This is the main frame of a small brick-built toy quadcopter. It carries everything else. Datum: its centre, at its underside; x runs along the long side.

- Studs: 8 mm grid, 4.8 mm across, 2.8 mm high; plates are 4 mm high.
- From below it takes studs at (±12, ±16), at (28, 0), and for each motor pod at (±28, ±16) and (±32, ±22.9).
- On top it carries plates on studs at (±4, ±16), (±12, ±16) and above all eight pod studs.
- A cell of 41.2 x 23.5 x 7.2 mm, ±0.5 mm in length and width, lies in its middle at underside level, lengthwise. A 4.8 mm stud at (20, 0) ends the cell's bay; the cell's leads need room beyond it.
- Each pod's tube, 5.5 mm in radius, stands 17.6 mm out from the corner stud, on the line through both pod studs.
- A stud should hold with 3 to 12 N. In a fall each outer pod stud pulls down with up to 12 N.
- 50,000 a year.

The cell decides the plan: a band one stud wide, 8 x 5 studs, opens 48.2 x 24.2 mm. The widest cell, 24.0 mm, drops in past a 0.3 mm chamfer, and the stop stud leaves a bay of 41.7 mm.

Four tabs at 60 degrees carry the outer pod studs. They end 11.9 mm from the corner stud, about 0.2 mm short of the pod's tube.

ABS, injection moulded, gives springy socket walls of 1.05 mm. Ribs on them stand 4.75 mm apart, so they grip a 4.8 mm stud with 0.05 mm. A corner has no pair of parallel walls, so three ribs hold its stud. With their noses on a circle of 4.75 mm they would hold it with an estimated 6 to 24 N, which can exceed the 12 N asked by as much again. Force goes with grip, so their noses stand on a circle of 4.775 mm and grip with half, 0.025 mm, for an estimated 3 to 12 N. The spread must halve too. Stud and ribs are each held to ±0.01 mm, ±0.02 mm together; so the corner ribs' slots in the mould's core are cut shallow at first and deepened to suit moulded studs, which leaves only the studs' ±0.01 mm.

A tab is a channel with a section modulus of about 7.4 mm³. 12 N at 8 mm gives 96/7.4 = 13 MPa, well within ABS.

Four gates, in dimpled studs at (±20, ±16), keep weld lines off the tabs' roots. Studs are cored from below to walls of 1.1 mm, so they don't sink.

CAD program (build123d, mm):

```python
"""Ring plate."""

import math
from build123d import *

PITCH = 8
PLAY = 0.2                      # a plate is this much shorter than its cells
PLATE_W = PITCH - PLAY
PLATE_H = 4
STUD_D, STUD_H, STUD_EDGE = 4.8, 2.8, 0.3
STUD_LAND, STUD_RELIEF = 1, 0.1         # a stud grips with its foot, at the socket's mouth, where the walls give most
SOCKET_W, SOCKET_DEPTH = 5.7, 3         # its thin walls are the springs that press the ribs on a stud
GRIP_RIB_T, GRIP_RIB_L = 0.9, 2.8
GRIP = 0.05                     # interference of a stud between a socket's ribs
STUD_PLAY = 0.05                # pins and end ribs only locate a stud, so that errors of pitch add no force
PIN_D, PIN_BORE = PITCH - STUD_D - STUD_PLAY, 1.3
STUD_CORE_D, STUD_CORE_H = 2.6, 2.6     # studs are cored from below
DIMPLE_D, DIMPLE_DEPTH, GATE_D = 2.2, 0.3, 1.1
DRAFT = 0.6
RING_COLUMNS, RING_ROWS = 8, 5
CORNER_X, CORNER_Y = (RING_COLUMNS - 1) * PITCH / 2, (RING_ROWS - 1) * PITCH / 2
TAB_ANGLE = 60                  # from the long side
CORNERS = [(-1, 1), (1, 1), (1, -1), (-1, -1)]      # front left, front right, rear right, rear left
RING_GATES = [(sx * (CORNER_X - PITCH), sy * CORNER_Y) for sx, sy in CORNERS]
CORNER_RIBS = (TAB_ANGLE / 2 - 45, TAB_ANGLE / 2 + 90, 225)     # a corner stud has a rib from each angle of the walls
CORNER_GRIP = GRIP / 2          # three ribs there hold twice as hard; their slots in the core are deepened to suit moulded studs
BAY_LEAD_IN = 0.3               # round the opening, for the cell
UP = (Align.CENTER, Align.CENTER, Align.MIN)


def cells(count, start=None):
    """Stud centres along x, about the origin unless a start is given."""
    first = -(count - 1) * PITCH / 2 if start is None else start
    return [(first + k * PITCH, 0) for k in range(count)]


def corner(sx, sy, out=0, z=0, heading=TAB_ANGLE):
    """A place so far out from the corner stud, as a rule on the tab's centre line, with x pointing outward."""
    angle = math.atan2(sy * math.sin(math.radians(heading)), sx * math.cos(math.radians(heading)))
    return Location((sx * CORNER_X + out * math.cos(angle), sy * CORNER_Y + out * math.sin(angle), z), math.degrees(angle))


def stud(dimple=False):
    """One stud on z = 0. A gated stud has a dimple with the gate's pip in it."""
    with BuildPart(mode=Mode.PRIVATE) as part:
        with BuildSketch(Plane.XZ):
            Polygon((0, 0), (STUD_D / 2, 0), (STUD_D / 2, STUD_LAND), (STUD_D / 2 - STUD_RELIEF, STUD_H), (0, STUD_H), align=None)
        revolve(axis=Axis.Z)
        chamfer(part.edges().filter_by(GeomType.CIRCLE).sort_by(Axis.Z)[-1], STUD_EDGE)
        if dimple:
            with BuildSketch(Plane.XY.offset(STUD_H)):
                Circle(DIMPLE_D / 2)
                Circle(GATE_D / 2, mode=Mode.SUBTRACT)
            extrude(amount=-DIMPLE_DEPTH, mode=Mode.SUBTRACT)
    return part.part


def facing(spots, *angles):
    """Places on stud centres, with x pointing each of those ways."""
    return [Location((x, y, 0), angle) for x, y in spots for angle in angles]


def ribbed(plan, gripping, locating):
    """A socket's plan with its round-nosed ribs. Each stands on the x axis of its place and points at the stud there."""
    with BuildSketch(mode=Mode.PRIVATE) as socket:
        add(plan)
        for places, across in ((gripping, STUD_D - GRIP), (locating, STUD_D + STUD_PLAY)):
            with Locations(*[at * Pos((across + GRIP_RIB_L) / 2, 0) for at in places]):
                SlotOverall(GRIP_RIB_L, GRIP_RIB_T, mode=Mode.SUBTRACT)
    return socket.sketch


def studded(blank, socket, studs, pins, gates, z=0):
    """Gives a blank, whose underside is at z, its socket, pins and cored studs."""
    with BuildPart(mode=Mode.PRIVATE) as part:
        add(blank)
        extrude(socket.moved(Pos(0, 0, z)), amount=SOCKET_DEPTH, dir=(0, 0, 1), mode=Mode.SUBTRACT)
        with BuildSketch(Plane.XY.offset(z)):
            with Locations(*pins):
                Circle(PIN_D / 2)
                Circle(PIN_BORE / 2, mode=Mode.SUBTRACT)
        extrude(amount=SOCKET_DEPTH)
        for spots, shape in (([s for s in studs if s not in gates], stud()), (gates, stud(dimple=True))):
            with Locations(*[(x, y, z + PLATE_H) for x, y in spots]):
                add(shape)
        with Locations(*[(x, y, z + SOCKET_DEPTH) for x, y in studs]):
            Cone(STUD_CORE_D / 2, STUD_CORE_D / 2 - 0.1, STUD_CORE_H, align=UP, mode=Mode.SUBTRACT)
    return part.part


def ring_band(width):
    """The ring's plan with its four tabs, for a band of that width along the studs."""
    with BuildSketch(mode=Mode.PRIVATE) as band:
        Rectangle(2 * CORNER_X + width, 2 * CORNER_Y + width)
        Rectangle(2 * CORNER_X - width, 2 * CORNER_Y - width, mode=Mode.SUBTRACT)
        with Locations(*[corner(*c) for c in CORNERS]):
            Rectangle(PITCH + width / 2, width, align=(Align.MIN, Align.CENTER))
    return band.sketch


def long_sides(columns):
    return [(x, sy * CORNER_Y) for x, _ in cells(columns) for sy in (1, -1)]

def short_sides(rows):
    return [(sx * CORNER_X, y) for y, _ in cells(rows) for sx in (1, -1)]

def round_the_ring(columns, rows, out):
    return long_sides(columns) + short_sides(rows) + [tuple(corner(*c, out).position)[:2] for c in CORNERS]

with BuildPart() as blank:
    extrude(ring_band(PLATE_W), amount=PLATE_H, dir=(0, 0, 1))
    draft(blank.faces().filter_by(Plane.XY, reverse=True), Plane.XY, DRAFT)
    chamfer(blank.faces().sort_by(Axis.Z)[-1].inner_wires()[0].edges(), BAY_LEAD_IN)
tabs = [corner(*c, PITCH) for c in CORNERS]
gripping = (facing(long_sides(RING_COLUMNS - 2), 90, -90) + facing(short_sides(RING_ROWS - 2), 0, 180)
            + [tab * Rot(0, 0, angle) for tab in tabs for angle in (90, -90)]
            + [corner(*c, (GRIP - CORNER_GRIP) / 2, heading=angle) for c in CORNERS for angle in CORNER_RIBS])
studs = round_the_ring(RING_COLUMNS, RING_ROWS - 2, PITCH)
pins = round_the_ring(RING_COLUMNS - 1, RING_ROWS - 1, PITCH / 2)

result = studded(blank.part, ribbed(ring_band(SOCKET_W), gripping, tabs), studs, pins, RING_GATES)
```
